Design the beam that carries a 12.5 kg display robot from the stand behind it. It starts square on the rear face of a 4 mm steel plate bolted to the robot's pelvis, and runs level to the stand's head. Measured from that face, the head's pocket opens at 356 mm and is 56 deep; two M5 bolts cross it horizontally at 370 and 398, at mid-height. The pocket will be cut to suit your section. Near the plate the beam passes through a 34 mm square opening in the robot's back, centred on it. The robot's centre of mass lies 80 mm in front of the face, and moves up to 150 mm farther forward when it bows and lifts its legs. The head of the figure, 790 mm above the beam, shouldn't visibly nod. Indoor use, one a year.

The worst moment is at the pocket's mouth: 12.5 × 9.81 × (0.356 + 0.08 + 0.15) = 72 N m. The opening allows 34 mm, so I take a 30 mm square tube, which leaves 2 mm all round.

With a 2 mm wall its section modulus is about 1,800 mm³, and the stress is 72,000 / 1,800 = 40 MPa, far below the yield of S235. Stiffness matters more. The beam's front end tilts by about 0.003 rad in that pose, which moves the figure's head some 2.5 mm.

Mild steel welds straight to the plate. The tube is sawn to 412 mm, so it fills the pocket's whole depth, and cross-drilled 5.5 mm at 370 and 398. The holes lie at mid-height, where bending stress is lowest. Stock tube needs no other shaping.

CAD program (build123d, mm):

```python
"""Stand arm."""

import math
from build123d import *

CLEARANCE = {2: (2.4, 4.4), 2.2: (2.6, 4.8), 2.9: (3.4, 6.4), 3: (3.4, 6.4), 4: (4.5, 8.4), 5: (5.5, 11), 6: (6.6, 12)}  # hole, counterbore
APEX_Y = 470
STAND_ARM, STAND_ARM_WALL, STAND_ARM_Z = 30, 2, 812
FRAME_BACK = 76
PLATE_T = 4
CUT = Mode.SUBTRACT
X, Y, Z = Vector(1, 0, 0), Vector(0, 1, 0), Vector(0, 0, 1)
FRONT = Plane(origin=(0, 0, 0), x_dir=X, z_dir=-Y)  # sketch in x and z; heights run toward -y
SIDE = Plane.YZ  # sketch in y and z; heights run toward +x


def on(plane, x=0, y=0, z=0, flip=False):
    """A plane like this one through its point x, y, z; flipped, it looks the other way."""
    return Plane(plane.from_local_coords((x, y, z)), plane.x_dir, -plane.z_dir if flip else plane.z_dir)


def both(size):
    return (-size, size)


def belt(*corners):
    """The face inside a belt round corners (u, v, radius); a negative radius is a hollow."""
    corners = [(Vector(c[0], c[1]), c[2] if len(c) > 2 else 0) for c in corners]
    if sum(a[0].cross(b[0]).Z for a, b in zip(corners, corners[1:] + corners[:1])) < -1e-6:
        corners.reverse()
    spans = []
    for (a, ra), (b, rb) in zip(corners, corners[1:] + corners[:1]):
        way, lean = (b - a).normalized(), (ra - rb) / (b - a).length
        out = Vector(way.Y, -way.X) * math.sqrt(1 - lean * lean) + way * lean
        spans.append((a + out * ra, b + out * rb))
    edges = []
    for (_, radius), before, span in zip(corners, spans[-1:] + spans, spans):
        if radius and (span[0] - before[1]).length > 1e-6:
            edges.append(Edge.make_tangent_arc(before[1], before[1] - before[0], span[0]))
        edges.append(Edge.make_line(*span))
    return Face(Wire(edges))


def plate(at, face, heights, mode=Mode.ADD):
    """Extrudes a face between two heights over a plane."""
    low, high = sorted(heights)
    extrude(at.offset(low) * face, amount=high - low, dir=at.z_dir, mode=mode)


def block(xs, ys, zs, at=Plane.XY, r=0, mode=Mode.ADD):
    """A block between pairs of coordinates, its upright edges rounded to r."""
    (x0, x1), (y0, y1) = sorted(xs), sorted(ys)
    plate(at, belt((x0 + r, y0 + r, r), (x1 - r, y0 + r, r), (x1 - r, y1 - r, r), (x0 + r, y1 - r, r)), zs, mode)


def rods(planes, d, heights):
    low, high = sorted(heights)
    return [Solid.make_cylinder(d / 2, high - low, p.offset(low)) for p in (planes if isinstance(planes, list) else [planes])]


def boss(planes, d, heights, mode=Mode.ADD):
    add(rods(planes, d, heights), mode=mode)


def bore(planes, d, heights):
    boss(planes, d, heights, CUT)


def facing(origin, normal, x_dir):
    return Plane(origin=origin, x_dir=x_dir, z_dir=normal)


ARM_END = APEX_Y + 22
ARM_BOLTS = [facing((25, APEX_Y + y, STAND_ARM_Z), X, Z) for y in (-20, 8)]
ARM_TUBE, STAND_ARM_R = ARM_END - FRAME_BACK - PLATE_T, 4
ARM_HOLES = [p.origin.Y - FRAME_BACK - PLATE_T for p in ARM_BOLTS]

with BuildPart() as arm:
    block(both(STAND_ARM / 2), both(STAND_ARM / 2), (0, -ARM_TUBE), FRONT, STAND_ARM_R)
    block(both(STAND_ARM / 2 - STAND_ARM_WALL), both(STAND_ARM / 2 - STAND_ARM_WALL), (0, -ARM_TUBE), FRONT, STAND_ARM_R - STAND_ARM_WALL, CUT)
    bore([on(SIDE, y) for y in ARM_HOLES], CLEARANCE[5][0], both(STAND_ARM))

result = arm.part
```
